A rotary table for milling machines turns each of its two driven axes through a 63:1 worm drive. The part wanted is the wheel on the spindle.

- Spindle: a 79.96 mm seat and, beside it, a 108 mm flange whose face is the datum. The flange is 9 mm thick, with twelve M5 threads through it on a 97 mm circle.
- Worm: hardened steel, single start, right hand, module 2, 20° pressure angle, 36 mm pitch and 39.8 mm outside diameter. Its axis lies 81 mm from the spindle's and 12 mm from the flange face.
- Room: a 133 mm chamber, free to 25.5 mm from the flange face.
- Load: 203 N m at the spindle, in both directions, while creeping; up to 80°/s.
- Backlash of the axis: at most 45 arc-seconds, so the wheel must be able to be set true on its spindle.
- It runs in gear oil, in daily use.
- 400 wheels are needed a year.

With a single-start worm, 63:1 takes 63 teeth, and module 2 makes the pitch diameter 126 mm. The teeth carry 203 / 0.063 = 3.2 kN. Aluminium bronze bears that and slides well on a hardened worm.

Bore, seat, rim and throat are turned in one chucking from centrifugally cast tube. The teeth are then gashed and hobbed from that bore.

- A 16 mm throat radius wraps the rim round the worm. The worm's outside leaves the 132 mm rim 13.1 mm from the middle, so a 24 mm width uses nearly all the contact there is.
- The 80 mm bore has 0.04 mm of play, within which the wheel is clocked true before it is tightened.
- Twelve M5 screws on 97 mm hold it by friction: at 5 kN each, 12 × 5 × 0.15 × 48.5 = 436 N m.
- Their heads are sunk 12 mm deep. At least 7.3 mm of bronze remains between these counterbores and the tooth roots.

The part in FreeCAD (millimetres):

```python
"""Worm wheel. The origin is its middle; the spindle's flange bears on the face at z = 12."""

import math
import FreeCAD as App
import Part
from FreeCAD import Vector

EDGE = 0.5  # broken edges
LEAD_IN = 1
CLEAR = {3: 3.4, 4: 4.5, 5: 5.5, 6: 6.6, 8: 9, 10: 11, 12: 13, 20: 20.3, 32: 32.3}  # screws and glands
SINK = {4: (8, 4.5), 5: (9.5, 5.5), 6: (11, 6.5), 8: (13.5, 8.5), 10: (18, 11)}  # counterbores: across, deep
BEARING_ID = 80
WHEEL_W = 24
WHEEL_PCD = 97
WHEEL_SINK = 12
WHEEL_SCREWS = 12
MODULE, WHEEL_TEETH, PRESSURE_ANGLE, BACKLASH, CENTRES = 2, 63, 20, 0.009, 81  # the backlash is 30 arc-seconds
WHEEL_PD, WORM_LEAD = MODULE * WHEEL_TEETH, math.pi * MODULE
WORM_PD = 2 * CENTRES - WHEEL_PD
WHEEL_OD, THROAT_R, ROOT_PLAY = WHEEL_PD + 3 * MODULE, WORM_PD / 2 - MODULE, 0.5
WORM_OD = 39.8
ORIGIN, AXIS = Vector(0, 0, 0), Vector(0, 0, 1)


def ring_of(pcd, count, z=0, start=0):
    angles = [math.radians(start + 360 * k / count) for k in range(count)]
    return [Vector(pcd / 2 * math.cos(a), pcd / 2 * math.sin(a), z) for a in angles]


def screw_holes(seats, d, through, sunk):
    """Clearance holes over the heads' seats, and counterbores under them."""
    tools = []
    for seat in seats:
        bottom = seat - Vector(0, 0, sunk)
        tools.append(Part.makeCylinder(CLEAR[d] / 2, sunk + through, bottom))
        tools.append(Part.makeCylinder(SINK[d][0] / 2, sunk, bottom))
    return tools


WHEEL_SEATS = ring_of(WHEEL_PCD, WHEEL_SCREWS, WHEEL_SINK - WHEEL_W / 2, 15)
FLANK = math.tan(math.radians(PRESSURE_ANGLE))


def worm_gap(d):
    """Width of the worm's groove at diameter d."""
    return WORM_LEAD / 2 + (d - WORM_PD) * FLANK


def wheel_flank(z, reach, side):
    """The point of the wheel's flank at height z that the worm's flank touches, so far in from the worm's axis."""
    r = math.hypot(z, reach)
    along = MODULE / 2 * math.atan2(z, reach) + side * (WORM_LEAD + BACKLASH - worm_gap(2 * r)) / 2
    slope = MODULE / 2 * z / r**2 + side * FLANK * reach / r
    contact = Vector(CENTRES - reach, (reach - WORM_PD / 2) / slope, z)
    return App.Rotation(AXIS, math.degrees(2 * (along - contact.y) / WHEEL_PD)).multVec(contact)


def tooth_gap(z):
    """Section of the gap between two of the wheel's teeth, with a round root."""
    floor, foot = (math.sqrt((WORM_OD / 2 + play) ** 2 - z**2) for play in (ROOT_PLAY, ROOT_PLAY / 3))
    mouth = CENTRES - WHEEL_OD / 2
    left, right = ([wheel_flank(z, reach, side) for reach in (foot, (foot + mouth) / 2, mouth)] for side in (-1, 1))
    root = Vector(left[0].x + right[0].x, left[0].y + right[0].y, 0).normalize() * (CENTRES - floor) + Vector(0, 0, z)
    return Part.Wire([
        Part.Arc(left[2], left[1], left[0]).toShape(),
        Part.Arc(left[0], root, right[0]).toShape(),
        Part.Arc(right[0], right[1], right[2]).toShape(),
        Part.LineSegment(right[2], left[2]).toShape(),
    ])


def wheel_blank():
    half, bore, rim = WHEEL_W / 2, BEARING_ID / 2, WHEEL_OD / 2
    section = [
        Vector(bore, 0, -half),
        Vector(bore, 0, half - LEAD_IN),
        Vector(bore + LEAD_IN, 0, half),
        Vector(rim - EDGE, 0, half),
        Vector(rim, 0, half - EDGE),
        Vector(rim, 0, -half + EDGE),
        Vector(rim - EDGE, 0, -half),
    ]
    return Part.Face(Part.makePolygon(section + section[:1])).revolve(ORIGIN, AXIS, 360)


blank = wheel_blank()
gap = Part.makeLoft([tooth_gap(k * (WHEEL_W + EDGE) / 6) for k in range(-3, 4)], True, False, False, 8)

# its play on the spindle lets it be clocked true before the screws are tightened
wheel = blank.cut(Part.makeTorus(CENTRES, THROAT_R))  # the throat wraps round the worm
wheel = wheel.rotated(ORIGIN, AXIS, 180)  # puts the seam in a gap, clear of the teeth
wheel = wheel.cut([gap.rotated(ORIGIN, AXIS, 180 + 360 * k / WHEEL_TEETH) for k in range(WHEEL_TEETH)])
wheel = wheel.cut(screw_holes(WHEEL_SEATS, 5, WHEEL_W, WHEEL_SINK))

result = wheel
Part.show(result)
```
